Each of these leads current from a screw terminal to a fixed contact tip in a contactor. One form should serve both 10 A and 5 A circuits. Datum: y outward from the contactor's axis, z forward from the seat.
- Plastic groove: 10.8 mm wide, 1.2 mm high, y 9.3 to 19.5, entered from outside and open in front over its middle 8.7 mm. The seat runs on to y 28.2 in a bay that widens outward from 11.2 to 11.4 mm.
- A channel behind the seat, 5.2 mm wide and 1.4 mm deep, is open outward.
- Tip: rivet with a 2 mm shank at y 12.5, head up to 4.5 mm.
- Clamp: M3.5 x 0.6 screw at y 24.3, 0.8 N·m, washer 7.8 x 9.6 mm, one or two wires up to 2.5 mm².
- The wire must not run on into the contacts, nor the washer turn with the screw.
- It stays in place with its screw out, yet pliers can draw it.
- 3,000,000 a year.

Three million a year means a progressive die, and a flat strip is the simplest thing it can make. Tinned brass, 1.2 mm thick, fills the groove, carries the current and takes a thread.

The strip is 10.6 mm wide in the groove and 8 mm under the clamp. Two barbs on each edge hold it. The outer pair stands 0.3 mm against 0.25, so it bites fresh plastic behind the track of the first.

A 6 mm wide tab is lanced up at y 18.7 and stands 2.9 mm above the strip. It stops the wires, and its face lies 0.2 mm from the washer, which therefore can't turn. Beside the hole it leaves, 4.6 x 1.2 = 5.5 mm² remains: 1.8 A/mm² at 10 A.

A collar behind the screw hole lengthens the thread to 2.3 mm, nearly four turns, and slides in along the channel.

The model, in CadQuery:

```python
"""Fixed contact. One strip serves the main poles and the NO auxiliaries."""

import cadquery as cq

LIP_Y = 19.5
SCREW_D = 3.5
WASHER_H = 9.6
STRIP_T = 1.2
STRIP_W = 10.6
PAD_W = 8
COLLAR_H = 1.1
STRIP_Y = 9.3
STRIP_END = 28.8
TERMINAL_Y = 24.3
BARB_L = 0.9
STRIP_BARBS = ((11.4, 0.25), (18.6, 0.3))
TAB_W, TAB_L = 6, 3.5  # stops the wire and keeps the washer square
TAB_Y = TERMINAL_Y - WASHER_H / 2 - 0.2 - STRIP_T / 2
TIP_Y = 12.5
TIP_HOLE = 2.1


def slab(width, y0, y1, z0, z1):
    """A box centred across x, between limits in y and z."""
    return cq.Workplane("XY", origin=(0, y0, z0)).box(width, y1 - y0, z1 - z0, centered=(True, False, False))


def symmetric(half):
    """Corners (u, v) of an outline, from those of its right half."""
    return half + [(-u, v) for u, v in reversed(half)]


def barbed(width, start, end, barbs):
    """The right edge of a strip that is pressed into a groove, start first."""
    teeth = [(width / 2 + out, y - back) for y, high in barbs for out, back in ((0, BARB_L), (high, 0), (0, 0))]
    return [(width / 2, start), *teeth, (width / 2, end)]


FIXED_CONTACT = symmetric([*barbed(STRIP_W, STRIP_Y, LIP_Y, STRIP_BARBS), (PAD_W / 2, LIP_Y), (PAD_W / 2, STRIP_END)])

contact = cq.Workplane("XY").polyline(FIXED_CONTACT).close().extrude(STRIP_T)
contact = contact.edges("|Z").edges("<Y").fillet(0.6)
contact = contact.edges("|Z").filter(lambda e: abs(e.Center().y - LIP_Y) < 1e-3).fillet(0.6)
contact = contact.edges("|Z").edges(">Y").fillet(1)

# An extruded collar behind the strip, tapped M3.5: nearly four turns of thread.
collar = cq.Workplane("XY", origin=(0, TERMINAL_Y, 0)).circle((SCREW_D + STRIP_T) / 2).extrude(-COLLAR_H)

contact = (
    contact.union(collar)
    .faces(">Z").workplane(origin=(0, TERMINAL_Y, 0)).hole(SCREW_D)
    .faces(">Z").workplane(origin=(0, TIP_Y, 0)).hole(TIP_HOLE)
    .cut(slab(TAB_W, TAB_Y - TAB_L, TAB_Y, 0, STRIP_T))  # lanced wire stop
    .union(slab(TAB_W, TAB_Y - STRIP_T / 2, TAB_Y + STRIP_T / 2, STRIP_T / 2, STRIP_T / 2 + TAB_L))
)

result = contact
```
